- Sets the speed of a record player: lifts the drive idler to one of three pulley steps, or holds it off.
- Datum: the cam's axis and the lower face of its bearing. Turned anticlockwise from above to 0° (33 rpm), 30° (45), 60° (78) and 75° (off). It must never rest between these.
- Bearing: hole in the deck, 16 mm long, 7.65 mm at its top, 7.95 mm at the bottom.
- Height follower: ball tip, radius 1.5, at radius 21.5 and 0°. Tip heights −6.3, −9.8, −13.3 and −13.3 mm. A spring presses it down with 6.1 N at 33 rpm, 3.6 N at 78.
- Idler lever: 3 mm wide round tip at 227°, centred 16.4, 16.6 and 17.3 mm out at the three speeds, where it must stay free. At height −1 to 2 at 33 rpm, sinking with the follower. Off and between speeds: push it out to about 18.4.
- Drive link: 1.2 thick, 4.2 hole, at radius 17 and 66° (33 rpm), height 7.6. Deck at 10.
- Room: radius 25, down to −20. The follower's arm crosses it between 0° and −80°, 2.2 mm above the tip and as near as 18.5 mm to the axis. The idler lever's arm comes to 21 mm near 230°. The deck's platter well comes to 23 mm near −48°, from height 5 up.
- 50,000 a year.

"Never rest between" shapes the ramp. It has no flat: from each notch it climbs 1.6 mm to a crest, then falls to the next notch, at 29° to 31°. A greased ball slides on any slope steeper than its friction angle, near 9°, so the spring finishes the turn. Only on the edge of a crest can the ball balance, within 1.5 × sin 9° = 0.23 mm or 0.6° either way. The follower presses 21.5 mm off the axis, so friction in the 16 mm bearing and under its washer adds about 6° to the 9°, which makes it 1.5 × sin 15° = 0.39 mm or 1°. A touch on the knob tips it off, but "never" is missed. No other ramp would cure that, since between two notches there is always a top, and a finer follower tip would only narrow it. The buyer must say whether this 1° can stand. The 78 and off notches are equally deep, since off needs no new height.

The ramp is a wall about 2 mm thick under the follower, on a disc 45.4 mm across.

A drum of 17 mm radius handles the lever. Three V-shaped scallops, 4 to 3.1 mm deep, leave the tip free at each speed. They shrink because the lever stands further out on the larger pulley steps. Elsewhere the plain drum pushes the tip out.

It is one nylon moulding, with drum, shaft and pillar cored to keep the walls even. The shaft tapers with its bearing and is 7.5 mm at the top, 0.15 mm free. A screw and washer in its end hold the cam up. The link's 4 mm pin stands on a hollow pillar, 2 mm tall to clear the deck.

The model, in FreeCAD:

```python
"""Speed cam, about its own axis; z = 0 is 18 mm above the lower face of its bearing."""

import FreeCAD as App
import Part
from FreeCAD import Vector
from math import atan2, cos, degrees, hypot, radians, sin, tan


def polar(r, angle, about=(0, 0)):
    return (about[0] + r * cos(radians(angle)), about[1] + r * sin(radians(angle)))


PLATE = 2
PILOT_D = 2.3
DECK_TOP = -6
DECK_UNDER = DECK_TOP - PLATE
PLATTER_AT = (66, -12)
RIM_R = 57
MOTOR_RPM = 2400
SPEEDS = (100 / 3, 45, 78)
STEP_H = 3.5
STEP_D = [round(2 * RIM_R * rpm / MOTOR_RPM, 2) for rpm in SPEEDS]
IDLER_R, IDLER_WAY, WEDGE = 21, 150, 115
IDLER_AT = polar(RIM_R - IDLER_R, IDLER_WAY, PLATTER_AT)
POST_AT = polar(46, IDLER_WAY + WEDGE - 180, IDLER_AT)
PIN_D = 4
CAM_AT, CAM_STEP, CAM_Z, CAM_SHAFT, CAM_BEARING = polar(30.5, 180, POST_AT), 30, -34, 7.5, (-18, -2)
POSITIONS = [CAM_STEP * k for k in (0, 1, 2, 2.5)]  # 33, 45, 78, off
RAMP_R = 21.5
CREST = 1.6
NOSE_Z = -24.3
NOSE_R = 1.5
DRUM_R = 17
DRUM_TOP = -14.2
TAIL_WAY = 227
SCALLOP, SCALLOP_FLOOR, SCALLOP_LIPS = 4, -1, (-15, 11)  # depth, and degrees from the idler lever's tip: room on the side that the loaded lever leans to
KNOB_AT = (-104, 24)
ROD_WAY = degrees(atan2(CAM_AT[1] - KNOB_AT[1], CAM_AT[0] - KNOB_AT[0]))
CRANK_R, CRANK_WAY, CRANK_Z, CRANK_PIN_TOP = 17, ROD_WAY + 90 - POSITIONS[-1] / 2, -10.4, DECK_UNDER - 0.4
CRANK_PIN = polar(CRANK_R, CRANK_WAY)


def post(spot, d, z0, z1, taper=1):
    """Round post from z0 to z1, d across at z1 and wider toward z0."""
    root = d + 2 * abs(z1 - z0) * tan(radians(taper))
    base, way = Vector(*spot, z0), Vector(0, 0, z1 - z0)
    if taper:
        solid = Part.makeCone(root / 2, d / 2, abs(z1 - z0), base, way)
    else:
        solid = Part.makeCylinder(d / 2, abs(z1 - z0), base, way)
    # the seam faces the tail, where the ramp and the drum are open, so that it splits no face
    return solid.rotated(base, Vector(0, 0, 1), TAIL_WAY)


def pilot(spot, mouth, end):
    """Cored hole for a tapping screw."""
    return post(spot, PILOT_D + 0.05 - 2 * abs(end - mouth) * tan(radians(0.55)), mouth, end, 0.55)


def frustum(corners, z0, grow0, z1, grow1):
    """Flat-sided solid on counterclockwise corners, its sides moved out by grow0 at z0 and by grow1 at z1."""
    points = [Vector(*corner, 0) for corner in corners]
    low, high = [], []
    for i, point in enumerate(points):
        a = (point - points[i - 1]).normalize()
        b = (points[(i + 1) % len(points)] - point).normalize()
        mitre = (a + b).cross(Vector(0, 0, 1)) * (1 / (1 + a.dot(b)))
        low.append(point + mitre * grow0 + Vector(0, 0, z0))
        high.append(point + mitre * grow1 + Vector(0, 0, z1))
    sides = [[low[i - 1], low[i], high[i], high[i - 1]] for i in range(len(points))]
    faces = [Part.Face(Part.makePolygon(loop + loop[:1])) for loop in [low, high] + sides]
    return Part.Solid(Part.Shell(faces))


floor, shoulder, end = CAM_Z + PLATE, CAM_BEARING[0] - 0.2, CAM_BEARING[1]
flank = CAM_STEP * CREST / (STEP_H + 2 * CREST)  # degrees from a notch to the next crest
notch = NOSE_Z + NOSE_R - NOSE_R * hypot(1, CREST / (RAMP_R * radians(flank)))
ramp = [(flank, notch + CREST)] + [(-way - a, notch - STEP_H * min(k, 2) + rise) for k, way in enumerate(POSITIONS) for a, rise in ((0, 0), (flank, CREST))]
AXIS = (0, 0)

# greased ramp that sets the idler's height; it slopes everywhere, so that the lift spring drives it into a notch
ribs = [
    Part.makePolygon(
        [Vector(*polar(r, a), h) for r, h in ((DRUM_R, floor), (RAMP_R + 4, floor), (RAMP_R + 4, z), (DRUM_R, z), (DRUM_R, floor))]
    )
    for a, z in ramp
]
cam = (
    Part.makeLoft(ribs, True, True)
    .common(post(AXIS, 2 * RAMP_R + 2, CAM_Z, NOSE_Z + CREST, 0.6))
    .cut(post(AXIS, 2 * RAMP_R - 2.2, NOSE_Z + CREST, floor, 0.6))
    .fuse(post(AXIS, 2 * RAMP_R + 2.4, CAM_Z, floor, 0))
)

# drum that holds the idler clear, with a scallop at each speed
drum_h = DRUM_TOP - floor
lean = drum_h * tan(radians(0.6))
drum = post(AXIS, 2 * (DRUM_R + 0.1 - lean), floor, DRUM_TOP, 0.6)
hollow = post(AXIS, 2 * (DRUM_R + 0.1 - PLATE + lean), floor, DRUM_TOP, -0.6)
for k, d in enumerate(STEP_D):
    way, depth = TAIL_WAY - k * CAM_STEP, SCALLOP - 0.87 * (d - STEP_D[0]) / 2
    lips = [polar(DRUM_R + 0.2, way + a) for a in SCALLOP_LIPS]
    scallop = [polar(DRUM_R - depth, way + SCALLOP_FLOOR), lips[0], polar(DRUM_R + 3, way), lips[1]]
    # the scallop widens toward the top of the drum, and the wall behind it thins
    drum = drum.cut(frustum(scallop, floor, 0, DRUM_TOP, lean))
    hollow = hollow.cut(frustum(scallop, floor, PLATE, DRUM_TOP, PLATE - lean))
cam = (
    cam.fuse(drum.cut(hollow))
    .fuse(post(AXIS, CAM_SHAFT + 3.5, floor, shoulder))
    .fuse(post(AXIS, CAM_SHAFT, shoulder, end, 0.55))
    .cut(post(AXIS, CAM_SHAFT - 1.5, CAM_Z, shoulder - 2, 1))
    .cut(pilot(AXIS, end, shoulder - 2))
)

# pin for the speed link, on a hollow pillar
cam = (
    cam.fuse(post(CRANK_PIN, PIN_D + 3.4, floor, CRANK_Z, 0.6))
    .cut(post(CRANK_PIN, PIN_D, CAM_Z, CRANK_Z - PLATE, 0.6))
    .fuse(post(CRANK_PIN, PIN_D, CRANK_Z, CRANK_PIN_TOP, 0))
)

result = cam.removeSplitter()
Part.show(result)
```
